A load wheel on a freezer forklift needs its outer bearing and locknut closed against frost, water and dirt, and the closure must turn with the wheel and come off for service. The hub's bore is 79.98 mm in diameter, and the hub's outer face is flat from 82 to 168 mm in diameter; measured inward from the hub's outer face, the axle ends at 9 mm, the locknut of 58 mm diameter begins at 11 mm and the bearing at 20 mm, and nothing may stand more than 10 mm outside that face, because this is the truck's widest point. There is no load beyond knocks from pallets, and 400 are needed a year.

Knocks from pallets rule out a thin plastic lid. I turn the cap from C45 and zinc plate it against the wet.

A skirt of 80.06 mm diameter presses into the 79.98 mm bore. The 0.08 mm of interference holds it without screws, and a 1 mm chamfer leads it in. The skirt is 10 mm deep, so it stays 10 mm short of the bearing. Its 70 mm inside diameter clears the locknut by 6 mm all round, and the flat inner face stays 9 mm from the axle's end.

The flange is 100 mm across and seats on the hub's face, which sets the depth and covers the bore's edge. It is 5 mm thick, half of the room allowed. Its outer edge has a 3 mm chamfer, so a pallet that brushes past slides off. The 1 mm chamfer underneath is too small for a lever: the fit presses with at least 23 N/mm² on 8 mm of skirt, which at a friction of 0.12 takes at least 5.5 kN to draw, and a lever's tip slips off the slope. So the flange has three M6 threads right through it, evenly spaced on an 87 mm circle, for screws that push it off the hub's face. Each screw takes a third of the force, 1.8 kN or more, and an M6 screw of class 8.8 bears 11 kN. Screws 20 mm long push the cap out by 15 mm, and the fit lets go after 8 mm. They go in only for service, as they would stand out beyond the 10 mm allowed; until then, grease keeps ice out of the threads. The threads end 0.5 mm short of the outer chamfer and lie outside the skirt, so the bearing stays closed.

The model, in OpenSCAD:

```openscad
// Hub cap.

$fn = 180;

press = 0.06;
jack_d = 6;  // M6 threads for the screws that push the cap off the hub
jack_pcd = 87;

r = (80 + press) / 2;

difference() {
    rotate_extrude()
        polygon([
            [0, 5], [47, 5], [50, 2], [50, 1], [49, 0],
            [r, 0], [r, -9], [r - 1, -10], [35, -10], [35, 0], [0, 0]
        ]);

    for (a = [0, 120, 240])
        rotate([0, 0, a])
            translate([jack_pcd / 2, 0, 0])
                cylinder(d = jack_d, h = 20, center = true);  // right through the flange, outside the skirt
}
```
